A rover that works in a dark hall needs one piece to hold its stereo camera and two lamps.

Datum is the middle of the camera's flat back. The camera is 124 wide, 29 high and 26 deep, with two M4 threads 95 apart in its back. Behind your part stands the neck: a flat face 48 wide and 24 high, with two M4 threads 24 apart, level with the camera's. The camera covers these, so nothing may stand proud there.

The lamps are 50 in diameter and 39 long, with a base of 18. They plug into ceramic sockets 17 in diameter and 10 long, with leads at the back. Put one beside each end of the camera, facing the same way. Lamps must be changeable from the front while the sockets stay put.

Each lamp with its socket weighs under 40 g. Allow jolts of 5 g. Quantity: 20 a year.

A flat bar, 21 high and 6 thick, lies between neck and camera and ends in a block for each lamp. The lamps stand 103 from the middle. Camera and lamp need 62 + 25 = 87, so 16 mm remain for fingers.

Jolts bend the bar like a long arm, so it is printed on edge in solid PETG, with the layers running along it. A lamp and its block, about 60 g, pull with 3 N at 5 g; 91 mm from the neck's screw that is 0.27 N·m, or some 4 MPa beside the counterbore.

The neck's screw heads sink 2.6 into the front face, so the camera lies flat over them. The camera's own screws come from behind.

Each block is bored 17.3 for the socket, which a small side screw in a metal insert clamps. A wider recess in front takes the lamp's base. How warm the blocks get is to be tested.

CAD program (CadQuery, mm):

```python
"""Head bar. x across the rover, z the way it looks, from the face that the camera lies on."""

import cadquery as cq

SIDES = (1, -1)  # left, right
CLEAR = {3: 3.4, 4: 4.5, 5: 5.5, 6: 6.2}
PUSH_FIT = 0.3  # in a printed hole
NECK_SCREW_Y = 12
HEAD_BAR_H, HEAD_BAR_T, LAMP_Y, HOLDER, HOLDER_PROUD, HOLDER_LIP = 21, 6, 103, (32, 30, 16), 3, (5, 2)
LAMP_BASE_D = 18
LAMP_SEAT = -5
SOCKET_D = 17
CLAMP_Z = LAMP_SEAT - 3.5
STEREO_HOLES = 95


def level(z):
    return cq.Workplane("XY", origin=(0, 0, z))


NECK_SCREWS = [(side * NECK_SCREW_Y, 0) for side in SIDES]
STEREO_SCREWS = [(side * STEREO_HOLES / 2, 0) for side in SIDES]

lamps = [(side * LAMP_Y, 0) for side in SIDES]
holders = (
    level(HOLDER_PROUD)
    .pushPoints(lamps)
    .rect(*HOLDER[:2])
    .extrude(-HOLDER[2] - HOLDER_LIP[1])
    .edges("|Z")
    .fillet(3)
)
# leaves a lip along each holder's lower rear edge
below = (
    level(HOLDER_PROUD - HOLDER[2])
    .center(0, HOLDER_LIP[0])
    .rect(4 * LAMP_Y, HOLDER[1])
    .extrude(-HOLDER_LIP[1])
)

bar = (
    level(0)
    .rect(2 * LAMP_Y, HEAD_BAR_H)
    .extrude(-HEAD_BAR_T)
    .union(holders.cut(below))
    .copyWorkplane(level(HOLDER_PROUD))
    .pushPoints(lamps)
    .cboreHole(SOCKET_D + PUSH_FIT, LAMP_BASE_D + 5, HOLDER_PROUD - LAMP_SEAT, HOLDER[2])
    .copyWorkplane(level(0))
    .pushPoints(STEREO_SCREWS)
    .hole(CLEAR[4], HEAD_BAR_T)
    .copyWorkplane(level(0))
    .pushPoints(NECK_SCREWS)
    .cboreHole(CLEAR[4], 8.4, 2.6, HEAD_BAR_T)
)
for side in SIDES:
    clamp_hole = (
        cq.Workplane("YZ", origin=(side * (LAMP_Y + HOLDER[0] / 2), 0, CLAMP_Z))
        .circle(4 / 2)
        .extrude(-side * HOLDER[0] / 2)
    )
    bar = bar.cut(clamp_hole)

result = bar
```
